- Last pulley of a toy's belt drive; it turns the spindle that pulls a car along its string.
- Datum: the belt's mid-plane on the spindle's axis, z forward.
- Spindle: a hexagon 3.9 mm across flats, z −5.8 to 0.3, with three crush ribs that stand to a 4.2 mm circle. This part must also keep the spindle in its bearing, whose 8.4 mm face ends at z −6.1.
- Belt: soft rubber, 1.5 mm square, 38 mm bore when slack. It comes from a pulley with a 9 mm groove root, 38 mm below. Reduction wanted: 3.1 to 1.
- Behind it, two screw heads at 17 mm radius reach z −4.3.
- Torque: 8.5 mN m at peak load; speed up to 600 rpm.
- A child presses it on by thumb. 50,000 a year.

On the belt's centre line the driving pulley is 10.5 mm across, and 3.1 times that is 32.5 mm. The groove's root is therefore 31 mm. The flanges are 34 mm, as deep as the 1.5 mm belt, and the rim is 4 mm wide.

The bore is a 4 mm hexagon. It carries the torque on its flats, and the spindle's ribs bite in it, so a thumb can press it home without cracking the hub. The bore is blind, which leaves a closed front. The hub's rear end stops 0.3 mm from the bearing's face and so keeps the spindle in with a little float.

ABS will do, as only the hub's end rubs on the bearing's face, and lightly. A solid disc would sink and warp, so a 1.5 mm front web joins rim and hub, with the recess to the rear. The gate is in the middle of the face, in a shallow well, so the pulley fills evenly and stays round. Two slides form the groove.

The model, in build123d:

```python
"""Medium pulley."""

from build123d import *

WALL = 1.5
DRAFT = 2
BORE_DRAFT = 0.5
FLOAT = 0.3  # along a running fit
ROUND = 0.5  # on edges and in corners
LEAD = 0.4  # lead-in chamfers
CARRIER_Z = 8
UPPER_BELT_Z = 20.7
SPINDLE_BOSS_FRONT = 6.6
RIM_W, GROOVE_ROOT_W, GROOVE_MOUTH_W = 4, 1.6, 2.2
MEDIUM_PULLEY = (34, 31)
RIM_T = 3.5
MEDIUM_HUB_D = 7.5
GATE_WELL = (1.4, 3, 0.3)  # in the medium pulley's face: the gate's pip, the well round it, its depth
HEX_AF = 4
JOURNAL_END = CARRIER_Z + SPINDLE_BOSS_FRONT + FLOAT
CUT = Mode.SUBTRACT


def drafted(start, end, angle=DRAFT, mode=Mode.ADD, sketch=None, edge=0):
    """Extrudes the last sketch from one depth to another, narrowing by the draft angle; edge rounds the far end."""
    solid = extrude(sketch, amount=abs(end - start), taper=angle, mode=Mode.PRIVATE)
    if edge:
        solid = Compound([s.fillet(edge, s.faces().sort_by(Axis.Z)[-1].edges()) for s in solid.solids()])
    solid = Pos(Z=start) * (solid if end > start else solid.mirror(Plane.XY))
    return solid if mode == Mode.PRIVATE else add(solid, mode=mode)


def bore(d, mouth, floor, at=((0, 0),), angle=BORE_DRAFT, sides=0):
    """Round or hexagonal seats with a lead-in at the mouth."""
    for size, end, taper in ((d, floor, angle), (d + LEAD, mouth + LEAD * (1 if floor > mouth else -1), 30)):
        with BuildSketch() as section:
            with Locations(*at):
                RegularPolygon(size / 2, sides, major_radius=False) if sides else Circle(size / 2)
        drafted(mouth, end, taper, CUT, section.sketch)


def turned(points, rounded=()):
    """Revolves a half section of (radius, z) about Z, with a fillet at the corners named."""
    with BuildSketch(Plane.XZ) as section:
        Polygon(*points, align=None)
        for corner in rounded:
            fillet(section.vertices().sort_by_distance((*corner, 0))[0], ROUND)
    revolve(section.sketch, Axis.Z)


def groove(size, z=0, width=RIM_W, root=GROOVE_ROOT_W, mouth=GROOVE_MOUTH_W):
    """The rim of a grooved wheel from its rear face to its front face, as (radius, z)."""
    r, r_root = size[0] / 2, size[1] / 2
    half = [(r - 0.2, width / 2), (r, width / 2 - 0.2), (r, mouth / 2), (r_root, root / 2)]
    return [(a, z - b) for a, b in half] + [(a, z + b) for a, b in half[::-1]]


r, hub, web = MEDIUM_PULLEY[0] / 2 - RIM_T, JOURNAL_END - UPPER_BELT_Z, RIM_W / 2 - WALL
(pip_d, well_d, depth), face = GATE_WELL, RIM_W / 2
well = [(well_d / 2, face), (well_d / 2 - depth, face - depth), (pip_d / 2, face - depth), (pip_d / 2 - 0.1, face)]
with BuildPart() as pulley:
    recess = [(MEDIUM_HUB_D / 2, web), (r - 0.2, web)]
    turned([(0, hub), (MEDIUM_HUB_D / 2 - 0.2, hub), *recess, (r, -RIM_W / 2), *groove(MEDIUM_PULLEY), *well, (0, face)], recess)
    bore(HEX_AF, hub, web, sides=6)

result = pulley.part
```
